The dial on each end of a dumbbell has a round cup in its face, with the bolt that holds everything together at the bottom. A cap must hide the bolt and come out again for service. 120,000 a year.

Datum: dial axis; z outward from the dial's face.

- Cup: radius 22.8 at its floor, z −15.5, opening slightly outward.
- Bolt head: 16 across flats, top at z −3.4. Washers up to 37 mm across lie on the floor.
- Three windows in the cup's wall, 120° apart and 9 wide, run from the floor up to z −12.9.
- The cap should end level with the dial's face.
- It carries no load but must not fall out in use. A small screwdriver should free it without damage.

With nothing to carry, the cap can be a single ABS moulding that snaps in. A 2 mm face closes the cup, 1.4 mm above the bolt head, and a skirt stands on the cup's floor outside the washers, which sets the face level.

Slits free three arms of the skirt, 8 mm wide and 1.1 mm thick. Each has a barb that reaches about 0.5 mm behind the window's edge. Over some 10 mm of arm that bends the plastic by 1.5 × 1.1 × 0.5 / 10² = 0.8%, which ABS stands repeatedly.

The barbs hold by 45° slopes, not square ledges. They grip less firmly, but let go when the cap is pried at the 5 mm notch in its edge. A flat sets the skirt back 0.5 mm at the gate, so that the mark left there cannot rub in the cup.

CAD program (OpenSCAD, mm):

```openscad
// End cap. Stands on the floor of the dial's cup; three arms of its skirt snap into the windows, and let go when it is pried at its notch.

$fn = 360;
EPS = 0.01;

PLAY = 0.2;
DRAFT = 1;
CUP_R = 22.8;
CUP_DEPTH = 15.5;
CAP_FACE_R = 19.5;
CATCH_Z = 2 - CUP_DEPTH;
BARB = 0.7;
ARM_W = 8;
ARM_T = 1.1;
ARM_ANGLES = [0, 120, 240];
PRY_W = 5;
GATE_FLAT = 0.5;  // on the cap's skirt

r = CUP_R - PLAY;
inner = r - ARM_T;
half = ARM_W / 2 / r * 180 / PI;

// The solid of a profile of (radius, z) points.
module turned(points, angle = 360) {
    rotate_extrude(angle = angle)
        polygon(points);
}

// A block centred on x, between two values of y, drawn from z0 up to z1 and narrowing by the draft.
module band(width, low, high, z0, z1) {
    length = high - low;
    inset = 2 * (z1 - z0) * tan(DRAFT);
    translate([0, (low + high) / 2, z0])
        linear_extrude(height = z1 - z0, scale = [1 - inset / width, 1 - inset / length])
            square([width, length], center = true);
}

// Sets the cap's skirt back, so that the gate's vestige clears the dial; with wall, the skirt's inside.
module gate_flat(wall = 0) {
    x = r - GATE_FLAT - wall;
    rotate([90, 0, 0])
        linear_extrude(height = CUP_R, center = true)
            polygon([
                [x - 0.15, 0],
                [x, CATCH_Z],
                [x, -CUP_DEPTH - 1],
                [CUP_R, -CUP_DEPTH - 1],
                [CUP_R, 0]
            ]);
}

module cap_envelope() {
    difference() {
        turned([
            [0, 0],
            [CAP_FACE_R - 1, 0],
            [CAP_FACE_R, -0.3],
            [r - 0.1, -2.6],
            [r, CATCH_Z],
            [r - 0.05, -CUP_DEPTH],
            [0, -CUP_DEPTH]
        ]);
        gate_flat();
    }
}

module slit() {
    band(2, inner - 2, r + 2, -CUP_DEPTH - EPS, -3.6);
}

module inside() {
    difference() {
        turned([
            [inner, -CUP_DEPTH - EPS],
            [inner - 0.2, -3.6],
            [CAP_FACE_R - 0.5, -2],
            [0, -2],
            [0, -CUP_DEPTH - EPS]
        ]);
        gate_flat(ARM_T);
    }
}

module barb() {
    turned([
        [r - 0.5, CATCH_Z + BARB + 0.5],
        [r + BARB, CATCH_Z],
        [r + BARB, CATCH_Z - 0.4],
        [r - 0.1, -CUP_DEPTH],
        [r - 0.5, -CUP_DEPTH]
    ], angle = 2 * half);
}

difference() {
    union() {
        difference() {
            cap_envelope();
            inside();
        }

        // barbs
        for (a = ARM_ANGLES)
            rotate(90 + a - half)
                barb();
    }

    for (a = ARM_ANGLES, side = [-1, 1])
        rotate(a + side * (half + 2.3))
            slit();

    band(PRY_W, -r - 1, -CAP_FACE_R - 1, -CUP_DEPTH - EPS, 0);
}
```
